The left electronics bay of our small arena robot is open at the tail. Close it with a panel that takes hits from spinning weapons.

Coordinates: x left from the robot's middle, y back, z up from the floor.

- The rails' tail edges start at y 198, z 5.5 and lean forward 18° going up. Inner rail: x 28 to 37.5, top at z 56.5. Outer rail: x 58.5 to 68, top at z 47.
- The base is 2.5 thick, with its top at z 5.5. Holes for 3 × 10 wood screws from below are at (43, 190) and (53, 190).
- The inner rail has a 2.3 pilot hole at y 178, z 40, reached from the bay before the outer rail goes on.
- The lid's top slopes from z 56.5 at x 37.5 to about 52 at x 68.
- Prongs on the weapon arm pass at up to x 29.
- Floor seams are 1.5 high.

We need two a year, and they must be replaceable singly.

A struck panel needs toughness in every direction, and this one carries a foot and a lug at odd angles to its face. Sintered PA12 gives both in one piece, without supports.

The face is 5.5 thick and lies on the rails' sloping ends, so a blow goes straight into them. It runs from x 33 to 69: that overlaps the inner rail by 4.5 and still leaves 4 mm to the prongs. Above z 47 the inner edge slants out to x 37.7, so from z 50 up the face has neither rail behind it. Its lower edge stops 2.5 above the floor, clear of the seams, and its top follows the lid. Two pockets in the hidden side halve the thickness there, to save mass.

A foot 9 high fills the bay with 0.2 play on each side and takes the two screws from below, in pilots 8 deep. Higher up, a 3 mm lug lies against the inner rail and takes a countersunk screw, which stops the top from being torn backwards. That screw can be reached only with the outer rail off.

The model, in CadQuery:

```python
"""Left rear panel."""

from math import cos, radians, sin, tan
import cadquery as cq

SHEET = 9.5
FLOOR_GAP = 2.5  # under the panel
BASE_Z, BASE_T = 3, 2.5
DECK = BASE_Z + BASE_T
LEAN = 18  # of the rails' tail edges and the panel
INNER_IN, OUTER_OUT = 28, 68
INNER_OUT, OUTER_IN = INNER_IN + SHEET, OUTER_OUT - SHEET
OUTER_TOP = 47
TAIL_Y = 198
CORNER_R = 2
FIT = 0.2
M3_CLEAR = 3.4
WOOD_PILOT = 2.3
WOOD_HEAD = 6
PANEL_T, PANEL_X, PANEL_TOP = 5.5, (33, 69), (56.5, 50.5)
PANEL_FOOT_SCREWS, PANEL_LUG = [(43, 190), (53, 190)], (178, 40)
PANEL_FOOT_TOP, PANEL_POCKETS = DECK + 9, [((INNER_OUT + 3.5, OUTER_IN - 1), (16, OUTER_TOP)), ((OUTER_IN + 2, OUTER_OUT - 1.5), (8, OUTER_TOP - 2))]  # x, z


def profile_at(x):
    return cq.Workplane("YZ", origin=(x, 0, 0))


def tail_edge(z):
    return TAIL_Y - (z - DECK) * tan(radians(LEAN)), z


def up(z):
    return (z - DECK) / cos(radians(LEAN))


plane = cq.Plane((0, *tail_edge(DECK)), (1, 0, 0), (0, -cos(radians(LEAN)), -sin(radians(LEAN))))
through_panel = cq.selectors.ParallelDirSelector(plane.zDir)
outer_face = cq.selectors.DirectionMinMaxSelector(plane.zDir, directionMax=False)

face = [(PANEL_X[0], up(1)), (PANEL_X[1], up(1)), (PANEL_X[1], up(PANEL_TOP[1])), (INNER_OUT + FIT, up(PANEL_TOP[0])), (INNER_OUT + FIT, up(OUTER_TOP + 3)), (PANEL_X[0], up(OUTER_TOP))]
panel = (
    cq.Workplane(plane)
    .polyline(face)
    .close()
    .extrude(-PANEL_T)
    .edges(through_panel)
    .edges(">X")
    .fillet(5)
)
panel = (
    panel.faces(outer_face)
    .edges()
    .filter(lambda e: e.Center().x > INNER_OUT + 5)
    .fillet(1.5)
)

foot = [(PANEL_FOOT_SCREWS[0][1] - 4.5, DECK), tail_edge(DECK), tail_edge(PANEL_FOOT_TOP), (PANEL_FOOT_SCREWS[0][1] - 4.5, PANEL_FOOT_TOP)]
panel = panel.union(
    profile_at(INNER_OUT + FIT).polyline(foot).close().extrude(OUTER_IN - INNER_OUT - 2 * FIT)
)

for (left, right), (low, high) in PANEL_POCKETS:
    pocket = (
        cq.Workplane(plane)
        .center((left + right) / 2, (up(low) + up(high)) / 2)
        .rect(right - left, up(high) - up(low))
        .extrude(-PANEL_T / 2)
        .edges(through_panel)
        .fillet(CORNER_R)
    )
    panel = panel.cut(pocket)

y, z = PANEL_LUG
lug = (
    profile_at(INNER_OUT)
    .polyline([(y - 5, z - 5), tail_edge(z - 12), tail_edge(z + 5), (y - 5, z + 5)])
    .close()
    .extrude(3)
    .edges("|X and <Y")
    .fillet(4)
)
panel = (
    panel.union(lug)
    .copyWorkplane(profile_at(INNER_OUT + 3))
    .pushPoints([PANEL_LUG])
    .cskHole(M3_CLEAR, WOOD_HEAD, 90)
)

pilots = (
    cq.Workplane("XY", origin=(0, 0, DECK))
    .pushPoints(PANEL_FOOT_SCREWS)
    .circle(WOOD_PILOT / 2)
    .extrude(8)
)
below = cq.Workplane("XY", origin=(50, TAIL_Y, FLOOR_GAP)).rect(80, 80).extrude(-10)

result = panel.cut(pilots).cut(below)
```
